Air at up to 0.6 MPa drives this piston 16.6 mm either way from the middle of a 25 mm bore, 121 mm long, and it turns a pinion. The pinion has 20 teeth of module 1, 20° pressure angle, its axis 19 mm from the bore's, with 11 mm of tooth in mesh; the teeth carry 295 N, and on average 317 N while a stop slows the piston. Its room opens the bore 13 mm either way from the middle, and no ring may reach that opening in service. The piston carries two U-cup seals 25 x 19 x 3.25, two guide rings 25 x 21.9 x 3.9, and two 10 x 3 mm disc magnets opposite the pinion, which can work switches outside the bore. A 14 mm stop meets one end at about 612 N. The fitter must hold it square and at mid-stroke while the pinion goes in. Air is unlubricated and may be damp. Quantity: 6,000 a year.

The teeth settle the material. With 317 N on 11 mm of tooth, flank pressure is about 570 MPa, so they must be hard. Stainless 420 hardens, resists damp air and is magnetic, which makes the piston a yoke for its magnets. It is turned, milled, cut and vacuum hardened.

The length is 88 mm. Guide-ring grooves start 8.5 mm from each end and finish 31.5 mm from the middle. At full travel that leaves 14.9 mm, 1.9 mm clear of the opening. The seals sit outside them, 3 mm from the ends.

The body is 24.6 mm in diameter, so only the rings touch the bore and nothing needs grinding. A 58 mm flat carries 17 tooth gaps, open at both sides for the cutter, with the pitch line 9 mm from the axis. The pocket at the back sinks both magnets below the surface. A 2.5 mm hole in each end, 8 mm off axis, takes a gauge pin that stops the piston turning during meshing.

The model, in CadQuery:

```python
"""Rack piston. It lies along x, with its teeth toward +y."""

from math import pi, radians, tan
import cadquery as cq

BORE_Y = 19
BREAK = 0.5
MODULE, TEETH, PRESSURE_ANGLE, BACKLASH = 1, 20, 20, 0.05
PITCH_R = MODULE * TEETH / 2
PISTON_D, PISTON_L, RACK_L, RACK_GAPS = 24.6, 88, 58, 17
RACK_PITCH_Y, RACK_FILLET = BORE_Y - PITCH_R, 0.5
TIMING_D, TIMING_DEPTH, TIMING_Y = 2.5, 2, 8  # for the pin of a plug gauge, which holds the rack square and at mid-stroke for meshing
SEAL_FROM_END, SEAL_GROOVE_W, SEAL_GROOVE_D = 3, 3.5, 19
WEAR_FROM_END = 8.5
WEAR_GROOVE_W = 4
WEAR_GROOVE_D = 21.9
MAGNET_D = 10
MAGNET_POCKET = 10.6
MAGNET_Y = 8

tip, depth, slope = RACK_PITCH_Y + MODULE, 2.25 * MODULE, tan(radians(PRESSURE_ANGLE))

piston = (
    cq.Workplane("YZ", origin=(-PISTON_L / 2, 0, 0))
    .circle(PISTON_D / 2)
    .extrude(PISTON_L)
    .faces("|X")
    .edges()
    .chamfer(BREAK)
)

for from_end, width, d in ((SEAL_FROM_END, SEAL_GROOVE_W, SEAL_GROOVE_D), (WEAR_FROM_END, WEAR_GROOVE_W, WEAR_GROOVE_D)):
    for x in (from_end - PISTON_L / 2, PISTON_L / 2 - from_end - width):
        groove = cq.Workplane("YZ", origin=(x, 0, 0)).circle(PISTON_D).circle(d / 2).extrude(width)
        piston = piston.cut(groove)

rack = (
    cq.Workplane("XY")
    .box(RACK_L, PISTON_D, 2 * PISTON_D, centered=(True, False, True))
    .edges("|Z")
    .fillet(RACK_FILLET)
    .translate((0, tip, 0))
)
mouth = pi * MODULE / 2 + BACKLASH + 2 * MODULE * slope
root = mouth - 2 * depth * slope
gap = (
    cq.Workplane("XY")
    .polyline([(-root / 2, tip - depth), (root / 2, tip - depth), (mouth / 2, tip), (-mouth / 2, tip)])
    .close()
    .extrude(PISTON_D, both=True)
    .val()
)
gaps = cq.Workplane("XY").rarray(pi * MODULE, 1, RACK_GAPS, 1).eachpoint(lambda loc: gap.moved(loc))
piston = piston.cut(rack).cut(gaps)

pocket = (
    cq.Workplane("XZ")
    .workplane(offset=MAGNET_Y)
    .slot2D(MAGNET_D + MAGNET_POCKET, MAGNET_POCKET)
    .extrude(PISTON_D)
    .faces(">Y")
    .edges()
    .fillet(RACK_FILLET)
)
piston = piston.cut(pocket)

for end in ("<X", ">X"):
    piston = piston.faces(end).workplane(origin=(0, TIMING_Y, 0)).hole(TIMING_D, TIMING_DEPTH)

result = piston
```
